- Inner plate of an underwater servo: holds the motor, the rear ends of the shafts and the circuit board. Dry, greased room; 600 a year.
- Datum: the case's ledge, z to the rear; x, y from the case's middle. The room is 26 × 44 mm, corners R9.
- Output bearing 6 × 13 × 3.5 at (0, 11), front face at z = 5.5. It brings 210 N radially and 85 N to the rear.
- Bushes pressed in from the front: Ø5.5 at (0, -2), up to 360 N; Ø3.5 at (3.27, -12.71) and (-5.54, -13.48).
- Motor Ø17 × 20 at (0.99, -8.20), mounting face at z = 2.2, pilot Ø5, two M2 threads 6 mm either side. A gear turns 0.6 mm ahead of the ledge plane there.
- Two Ø2 dowels at (±10.9, -5.4) stand 6 mm out of the ledge. M2.5 threads in the ledge at (±10.6, 3).
- Board: front face at z = 23, M2 screws at (±8, 16).
- The rear cap has a Ø4.6 slot at (0, -19.7), from z = 15.5 to 20.5, to key it.

Gear centres decide this part, so bearing seat, motor pilot, bush seats and dowel holes are all milled in one set-up, from 6061-T6. A second set-up cuts the motor side.

The plate is 11 mm thick. The bearing seat ends at 9 mm, and the 2 mm left behind it forms the shoulder that takes the 85 N. The outline clears the room by 0.1 mm a side, so the dowels alone locate the plate. They enter 2.5 mm before the bearing reaches its seat, which lets the plate slide on straight.

The motor stands in a close Ø17.1 pocket 8.8 mm deep, through which its heat reaches the case, on a 2.2 mm floor. Its screws are countersunk 0.1 mm below the face, because a raised head would touch the gear.

Two Ø4.5 posts, 12 mm high and cut from the same block, carry the board. A third, Ø4 × 9 mm, reaches 4.5 mm into the cap's slot.

The model, in CadQuery:

```python
"""Carrier. Its origin is the middle of the face that lies on the body's ledge."""

import math
import cadquery as cq


class Tapped:
    """A blind thread: its depth, and the diameter of its countersink."""

    def __init__(self, d, pitch, depth, mouth):
        self.d, self.pitch, self.depth, self.mouth = d, pitch, depth, mouth

    @property
    def drill(self):
        return self.d - self.pitch

    @property
    def drilled(self):
        return self.depth + 2 * self.pitch


class Reamed:
    """A blind reamed hole: its depth, and the diameter of its countersink."""

    def __init__(self, d, depth, mouth):
        self.d, self.depth, self.mouth = d, depth, mouth

    @property
    def drill(self):
        return round(self.d - 0.2, 1)

    @property
    def drilled(self):
        return self.depth + 0.6


class Teeth:
    """Involute teeth with a pressure angle of 20 degrees; topped is taken off the tip diameter, thinned off the tooth beyond the usual backlash; turn is the first tooth's angle from +x."""

    def __init__(self, module, count, shift, topped=0, thinned=0, turn=0):
        self.module, self.count, self.shift = module, count, shift
        self.topped, self.thinned, self.turn = topped, thinned, turn

    @property
    def pitch_d(self):
        return self.module * self.count


class Bush:
    """A bronze bush with a rim; its length includes the rim."""

    def __init__(self, bore, d, rim_d, length):
        self.bore, self.d, self.rim_d, self.length = bore, d, rim_d, length


class Bearing:
    """A ball bearing, with the outside of its inner ring and the bore of the shoulder behind its outer ring."""

    def __init__(self, bore, d, width, inner_d, shoulder_d):
        self.bore, self.d, self.width = bore, d, width
        self.inner_d, self.shoulder_d = inner_d, shoulder_d


def polar(radius, degrees, centre=(0, 0)):
    return centre[0] + radius * math.cos(math.radians(degrees)), centre[1] + radius * math.sin(math.radians(degrees))


def centres(a, b):
    return (a.pitch_d + b.pitch_d) / 2


def mirrored(x, y):
    return [(-x, y), (x, y)]


LEAD_IN = 0.3
MOUNT_PITCH = 22
OUTPUT_AT = (0, MOUNT_PITCH / 2)
ROOM_WIDTH, ROOM_HEIGHT, ROOM_R = 26, 44, 9
CASE_SCREW_CLEAR = 2.7
KEY_POST_AT, KEY_POST_D, KEY_POST_HEIGHT = (0, -19.7), 4, 9  # holds a cap that is turned round 6 mm open
SHIFT = 0.4
SHIFT_2 = 0.45
QUENCH_ROOM = 0.03  # the second and third wheels are hardened, not ground, and bonded with play: their teeth leave room for that run-out
MOTOR_TEETH, WHEEL_1_TEETH = Teeth(0.3, 11, SHIFT, 0.04), Teeth(0.3, 45, -SHIFT)
PINION_1_TEETH, WHEEL_2_TEETH = Teeth(0.3, 10, SHIFT_2, 0.08), Teeth(0.3, 49, -SHIFT_2, thinned=QUENCH_ROOM)
PINION_2_TEETH, WHEEL_3_TEETH = Teeth(0.4, 11, SHIFT, 0.08), Teeth(0.4, 45, -SHIFT, thinned=QUENCH_ROOM)
PINION_3_TEETH, OUTPUT_TEETH = Teeth(0.5, 11, SHIFT, 0.1), Teeth(0.5, 41, -SHIFT)
GEAR_2_ANGLE, GEAR_1_ANGLE, MOTOR_ANGLE = -73, 185, 39  # each seen from the gear that it drives
GEAR_3_AT = polar(centres(PINION_3_TEETH, OUTPUT_TEETH), -90, OUTPUT_AT)
GEAR_2_AT = polar(centres(PINION_2_TEETH, WHEEL_3_TEETH), GEAR_2_ANGLE, GEAR_3_AT)
GEAR_1_AT = polar(centres(PINION_1_TEETH, WHEEL_2_TEETH), GEAR_1_ANGLE, GEAR_2_AT)
MOTOR_AT = polar(centres(MOTOR_TEETH, WHEEL_1_TEETH), MOTOR_ANGLE, GEAR_1_AT)
LEDGE_Z = 25
REAR_BUSH = Bush(4, 5.5, 6.4, 2.4)
SMALL_BUSH = Bush(2, 3.5, 4.4, 2.4)
EDGE_BREAK = 0.15
CARRIER_BUSHES = [(REAR_BUSH, GEAR_3_AT), (SMALL_BUSH, GEAR_2_AT), (SMALL_BUSH, GEAR_1_AT)]
REAR_BEARING = Bearing(6, 13, 3.5, 8, 10.5)
REAR_BEARING_Z = 30.5
BEARING_WAY_D = 13.4
CARRIER_THICK, MOTOR_PLATE, CARRIER_PLAY, POST_D, POST_HEIGHT = 11, 2.2, 0.1, 4.5, 12
CARRIER_SCREW_AT, DOWEL_AT, POST_AT = mirrored(10.6, 3), mirrored(10.9, -5.4), mirrored(8, 16)
POST_HOLE = Tapped(2, 0.4, 5, 2.3)
DOWEL_SLIP = Reamed(2.02, 6.5, 2.4)
M2_CLEAR = 2.2
M2_SINK_D = 4.7
MOTOR_POCKET_D = 17.1
PILOT_D = 5
MOTOR_SCREW_OFFSETS = mirrored(6, 0)
DRILL_POINT = 0.5 / math.tan(math.radians(118 / 2))


def shifted(offsets, centre):
    return [(centre[0] + x, centre[1] + y) for x, y in offsets]


def room(offset=0):
    """Width, height and corner radius of the sealed room's outline, moved outward by offset."""
    return ROOM_WIDTH + 2 * offset, ROOM_HEIGHT + 2 * offset, ROOM_R + offset


def places(tool, points, z, down=False):
    """Copies of a tool at the points at depth z; they run toward +z, or toward -z if down."""
    if down:
        tool = tool.rotate((0, 0, 0), (1, 0, 0), 180)
    return cq.Workplane(origin=(0, 0, z)).pushPoints(points).eachpoint(tool.val())


def rod(d, length):
    return cq.Workplane().circle(d / 2).extrude(length)


def turned(outline):
    """A solid of revolution about z, from its half section as (diameter, z)."""
    return cq.Workplane("XZ").polyline([(d / 2, z) for d, z in outline]).close().revolve(360, (0, 0), (0, 1))


def blind(hole):
    """The room of a tapped or reamed hole along +z, with its countersink and the drill's point."""
    mouth = [(hole.mouth, 0), (hole.d, (hole.mouth - hole.d) / 2)] if hole.mouth else [(hole.d, 0)]
    point = hole.drilled + DRILL_POINT * hole.drill
    return turned([(0, 0), *mouth, (hole.d, hole.depth), (hole.drill, hole.depth), (hole.drill, hole.drilled), (0, point)])


def seat(d, depth, lead_in=LEAD_IN):
    """The room of a flat-bottomed bore along +z, with its lead-in."""
    return turned([(0, 0), (d + 2 * lead_in, 0), (d, lead_in), (d, depth), (0, depth)])


def bush_seat(bush):
    """The reamed seat of a bush; all three open into the motor pocket, whose floor is thinner than they are deep."""
    return Reamed(bush.d, bush.length, bush.d + 2 * EDGE_BREAK)


bearing_front = REAR_BEARING_Z - LEDGE_Z
width, height, corner_r = room(-CARRIER_PLAY)
carrier = (
    cq.Workplane()
    .box(width, height, CARRIER_THICK, centered=(True, True, False))
    .edges("|Z")
    .fillet(corner_r)
    .faces("<Z")
    .edges()
    .chamfer(LEAD_IN)
)

# Board posts, and the post that keys the cap
carrier = (
    carrier.union(places(rod(KEY_POST_D, KEY_POST_HEIGHT), [KEY_POST_AT], CARRIER_THICK))
    .union(places(rod(POST_D, POST_HEIGHT), POST_AT, CARRIER_THICK))
    .cut(places(blind(POST_HOLE), POST_AT, CARRIER_THICK + POST_HEIGHT, down=True))
)

# Rear bearing seat; its shoulder takes the water's push on the shaft
carrier = (
    carrier.cut(places(seat(BEARING_WAY_D, bearing_front), [OUTPUT_AT], 0))
    .cut(places(rod(REAR_BEARING.shoulder_d, CARRIER_THICK), [OUTPUT_AT], 0))
    .cut(places(seat(REAR_BEARING.d, REAR_BEARING.width, (BEARING_WAY_D - REAR_BEARING.d) / 2), [OUTPUT_AT], bearing_front))
)

# Motor pocket, pilot and screws
carrier = (
    carrier.cut(places(seat(MOTOR_POCKET_D, CARRIER_THICK - MOTOR_PLATE), [MOTOR_AT], CARRIER_THICK, down=True))
    .cut(places(seat(PILOT_D, MOTOR_PLATE), [MOTOR_AT], MOTOR_PLATE, down=True))
    .cut(places(seat(M2_CLEAR, MOTOR_PLATE, (M2_SINK_D - M2_CLEAR) / 2), shifted(MOTOR_SCREW_OFFSETS, MOTOR_AT), 0))
)

# Bushes, dowels and screws
for size, at in CARRIER_BUSHES:
    carrier = carrier.cut(places(blind(bush_seat(size)), [at], 0))
carrier = carrier.cut(places(blind(DOWEL_SLIP), DOWEL_AT, 0)).cut(
    places(rod(CASE_SCREW_CLEAR, CARRIER_THICK), CARRIER_SCREW_AT, 0)
)

result = carrier
```
